- Upper half of the case of a USB charging stick for a toy's battery.
- Datum: middle of the plug end, underside of the charger; x runs toward the battery socket. The seam is at z 3.7.
- Base: 30 × 15 mm at the seam, with 1.2 mm corner radii at the plug end. Two 1.4 mm pins at (10.5,−3.7) and (20.5,3.7) rise to z 5.8.
- Board: x 4.3 to 23.5, 12.4 mm wide, top at z 3.7. It carries a lamp that must be seen from outside.
- USB plug: 12 × 4.5 mm, centred on the seam, leaves at x 0. It gets pushed sideways.
- Battery socket: 7.4 × 4.8 mm, centred on the seam, mouth at x 30. Its side ribs end at x 28.8 and must bear on the case when the plug is pulled.
- The charger makes 0.4 W of heat and may be 9 mm thick.
- A child must not open it.
- 50,000 a year.

Smoked polycarbonate lets the lamp shine through without a window or light guide, stands the warmth and can be welded by ultrasound. A weld leaves no screw for a child to undo. Between two flat rims, though, ultrasound finds no edge to melt: the weld comes out weak and patchy, and a child might prise the lid off. So a ridge 0.5 mm high with a 60° point runs along the middle of the lid's 1.1 mm rim and melts onto the flat rim of the base. Its section of 0.14 mm² is enough to cover the rim's whole width 0.13 mm thick. It stops half a millimetre short of the two mouths, to keep the melt off the plug and the socket.

The lid rises 3.7 mm from its rim, which with up to 0.13 mm of weld makes the charger 7.5 mm thick. Walls are 1.1 mm, with 1° of draft and a 0.4 mm radius round the top.

Two sleeves, 3.6 mm across, take the base's pins in 1.5 mm holes. They end level with the lid's rim, so they also hold the board down, with no more play than the weld's 0.13 mm.

A sideways push on the USB plug would load its solder joints. The end wall and a second wall at x 3.1 to 4.2 both fit closely round the plug and take that push first.

At the other end the wall's inner face lies at x 28.9, 0.1 mm from the socket's ribs, and stops them when the battery's plug is pulled. Over the last 3.5 mm the lid narrows to 12.4 mm.

The part in FreeCAD (millimetres):

```python
"""Charger lid."""

import math
import FreeCAD as App
import Part
from FreeCAD import Vector

DRAFT = 1  # on walls and bosses
SOCKET_W = 7.4
SOCKET_H = 4.8
CHARGER_L, CHARGER_W, CHARGER_H, CHARGER_NOSE = 30, 15, 7.4, (3.5, 12.4)
CHARGER_CORNER = 1.2  # radius at the plug's end
CHARGER_WALL = 1.1
USB_W = 12
USB_H = 4.5
USB_L = 18.8
USB_OUT = 14.5
CHARGER_PINS = [(10.5, -3.7), (20.5, 3.7)]
CHARGER_PIN_D = 1.4
RIDGE_H, RIDGE_POINT, RIDGE_LAP = 0.5, 60, 0.2  # the ridge that ultrasound melts: height, angle, overlap of its runs at the corners
UP = Vector(0, 0, 1)


def outline(inset=0.0):
    """The corners of the stepped plan, drawn in by inset, counter-clockwise."""
    nose, narrow = CHARGER_NOSE
    wide, slim, step = CHARGER_W / 2 - inset, narrow / 2 - inset, CHARGER_L - nose - inset
    half = [(inset, wide), (step, wide), (step, slim), (CHARGER_L - inset, slim)]
    return [Vector(x, -y, 0) for x, y in half] + [Vector(x, y, 0) for x, y in reversed(half)]


def lean(height, degrees=DRAFT):
    """How far a drafted wall moves over that height."""
    return abs(height) * math.tan(math.radians(degrees))


def post(d, x, y, z0, z1, draft=DRAFT):
    """A boss or core pin, d across at z0, that narrows toward z1."""
    return Part.makeCone(d / 2, d / 2 - lean(z1 - z0, draft), abs(z1 - z0), Vector(x, y, z0), Vector(0, 0, z1 - z0))


def pin(d, x, y, z0, z1):
    """A plain cylinder between two heights."""
    return Part.makeCylinder(d / 2, abs(z1 - z0), Vector(x, y, min(z0, z1)))


def block(x0, x1, y0, y1, z0, z1):
    return Part.makeBox(abs(x1 - x0), abs(y1 - y0), abs(z1 - z0), Vector(min(x0, x1), min(y0, y1), min(z0, z1)))


def prism(points, radii, z0, z1, draft=DRAFT):
    """A right-angled outline raised from z0 to z1, narrowing by its draft, with conical corners."""
    faces, corners = [], []
    levels = ((z0, 0), (z1, lean(z1 - z0, draft)))
    for i, (p, r) in enumerate(zip(points, radii)):
        before = (p - points[i - 1]).normalize()
        after = (points[(i + 1) % len(points)] - p).normalize()
        n0, n1 = UP.cross(before), UP.cross(after)  # both point inward
        turn = 1 if before.cross(after).z > 0 else -1
        starts, ends, arcs = [], [], ([], [])
        for (z, inset), arc in zip(levels, arcs):
            if r == 0 and turn > 0:  # stays sharp
                start = end = p + (n0 + n1) * inset + UP * z
            else:
                radius = r - turn * inset
                centre = p + (n0 + n1) * (r * turn) + UP * z
                start = centre - n0 * (turn * radius)
                end = centre - n1 * (turn * radius)
                if radius > 1e-6:
                    middle = centre - (n0 + n1) * (turn * radius / math.sqrt(2))
                    arc.append(Part.Arc(start, middle, end).toShape())
            starts.append(start)
            ends.append(end)
        if r > 0 or turn < 0:
            side = starts if turn > 0 else ends
            axis = p + (n0 + n1) * (r * turn) + UP * z0
            faces.append(Part.makeLine(side[0], side[1]).revolve(axis, UP, 90))
        corners.append((starts, ends, arcs))
    rims = ([], [])
    for (_, a, _), (b, _, arcs) in zip(corners, corners[1:] + corners[:1]):
        faces.append(Part.Face(Part.makePolygon([a[0], b[0], b[1], a[1], a[0]])))
        for level, rim in enumerate(rims):
            rim.append(Part.makeLine(a[level], b[level]))
            rim.extend(arcs[level])
    for rim in rims:
        faces.append(Part.Face(Part.Wire(rim)))
    return Part.makeSolid(Part.makeShell(faces))


def charger_mouths():
    """The openings for the USB plug and the battery socket."""
    seam = CHARGER_H / 2
    return [block(-1, USB_L - USB_OUT + 0.5, -USB_W / 2 - 0.1, USB_W / 2 + 0.1, seam - USB_H / 2 - 0.05, seam + USB_H / 2 + 0.05),
            block(CHARGER_L - CHARGER_WALL - 0.5, CHARGER_L + 1, -SOCKET_W / 2 - 0.1, SOCKET_W / 2 + 0.1, seam - SOCKET_H / 2 - 0.05, seam + SOCKET_H / 2 + 0.05)]


def charger_half():
    """The half of the charger's case above its seam, notched for plug and socket."""
    seam = CHARGER_H / 2
    case = prism(outline(), [CHARGER_CORNER] + [0.6] * 6 + [CHARGER_CORNER], seam, CHARGER_H)
    case = case.makeFillet(0.4, [e for e in case.Edges if e.CenterOfMass.z > CHARGER_H - 0.01])
    case = case.cut(prism(outline(CHARGER_WALL), [0] * 8, seam, CHARGER_H - CHARGER_WALL))
    cradle, half = USB_L - USB_OUT - 0.1, (CHARGER_W - CHARGER_WALL) / 2
    case = case.fuse(block(cradle - CHARGER_WALL, cradle, -half, half, seam, CHARGER_H - CHARGER_WALL / 2)).removeSplitter()  # takes a sideways push on the plug off its tails
    for mouth in charger_mouths():
        case = case.cut(mouth)
    return case


def weld_ridge(side):
    """The ridge along the middle of the rim on one side, as moulded; it melts onto the base's flat rim. It stops half a wall short of the mouths."""
    seam, (nose, narrow), mid, half = CHARGER_H / 2, CHARGER_NOSE, CHARGER_WALL / 2, lean(RIDGE_H, RIDGE_POINT / 2)
    wide, slim, step, end = CHARGER_W / 2 - mid, narrow / 2 - mid, CHARGER_L - nose - mid, CHARGER_L - mid
    corners = [(mid + RIDGE_LAP, wide), (step, wide), (step, slim), (end, slim), (end, SOCKET_W / 2 + 0.1 + mid + RIDGE_LAP)]
    run = [Vector(x, side * y, seam) for x, y in corners]
    runs = []
    for a, b in zip(run, run[1:]):
        length = (b - a).Length
        along = (b - a).normalize()
        across = UP.cross(along) * half
        start = a - along * RIDGE_LAP
        profile = Part.makePolygon([start - across, start - UP * RIDGE_H, start + across, start - across])
        runs.append(Part.Face(profile).extrude(along * (length + 2 * RIDGE_LAP)))
    return runs[0].multiFuse(runs[1:]).removeSplitter()


seam = CHARGER_H / 2
lid = charger_half()
for side in (-1, 1):
    lid = lid.fuse(weld_ridge(side)).removeSplitter()
for x, y in CHARGER_PINS:
    lid = lid.fuse(post(CHARGER_PIN_D + 2.2, x, y, CHARGER_H - CHARGER_WALL, seam)).removeSplitter()
    lid = lid.cut(pin(CHARGER_PIN_D + 0.1, x, y, seam, CHARGER_H - CHARGER_WALL))

result = lid.removeSplitter()
Part.show(result)
```
